A small nitrogen vessel hangs in vacuum. This part is the outer wall round it, between a foot ring and a lid.

Heights start at the seat in the foot. The foot's socket is 88.1 mm in diameter and 19.5 mm deep. The lid's rim rests 170 mm above the seat, and its spigot, 83.4 mm across, reaches 10 mm down inside. The insulated vessel is 66 mm across. Three rods outside leave a radius of 55 mm free.

The wall carries the lid with the hanging vessel, about 1.2 kg, and 1 bar from outside. Both joints must be vacuum-tight for years without service, and the part must not be magnetic. It stays at room temperature. Plan for 200 a year.

Under 1 bar a thin round wall is enough, so the choice follows the stock: 6061 tube of 88.9 mm with a 3.175 mm wall, cut 170 mm long. It is non-magnetic, and drawn tube has no porosity to leak.

Only the joints need accurate diameters. The lower 20 mm are turned to 88.0 mm, which leaves 0.05 mm all round in the foot for epoxy. The upper 10 mm are bored to 83.5 mm for the lid's spigot, with the same gap. Long overlapping joints give the epoxy area to seal on, and the lid's rim bears on the tube's end, so its weight doesn't load the bond.

The wall is thinnest at the bored end, 2.7 mm. The hoop stress there is 0.1 × 44.45/2.7 = 1.6 MPa. The vessel keeps over 8 mm of clear space all round. Entry edges are chamfered to keep the epoxy from being wiped off, and the tube is left bare.

The model, in CadQuery:

```python
"""Jacket."""

import cadquery as cq

EDGE_BREAK = 0.4  # chamfer on cut edges that a hand meets
JACKET_D = 88.9
JACKET_WALL = 3.175
JACKET_L = 170
JACKET_BORE = JACKET_D - 2 * JACKET_WALL
JACKET_FIT, LID_FIT = 88, 83.5  # turned on the tube's ends

outside = [
    (43.5, 0),
    (JACKET_FIT / 2, 0.5),
    (JACKET_FIT / 2, 20),
    (JACKET_D / 2, 20.5),
    (JACKET_D / 2, JACKET_L - EDGE_BREAK),
    (JACKET_D / 2 - EDGE_BREAK, JACKET_L),
]
inside = [
    (JACKET_BORE / 2, 0),
    (JACKET_BORE / 2, JACKET_L - 10.5),
    (LID_FIT / 2, JACKET_L - 10),
    (LID_FIT / 2, JACKET_L - 0.5),
    (LID_FIT / 2 + 0.5, JACKET_L),
]

jacket = (
    cq.Workplane("XZ")
    .polyline(outside + inside[::-1])
    .close()
    .revolve(360, (0, 0, 0), (0, 1, 0))
)

result = jacket
```
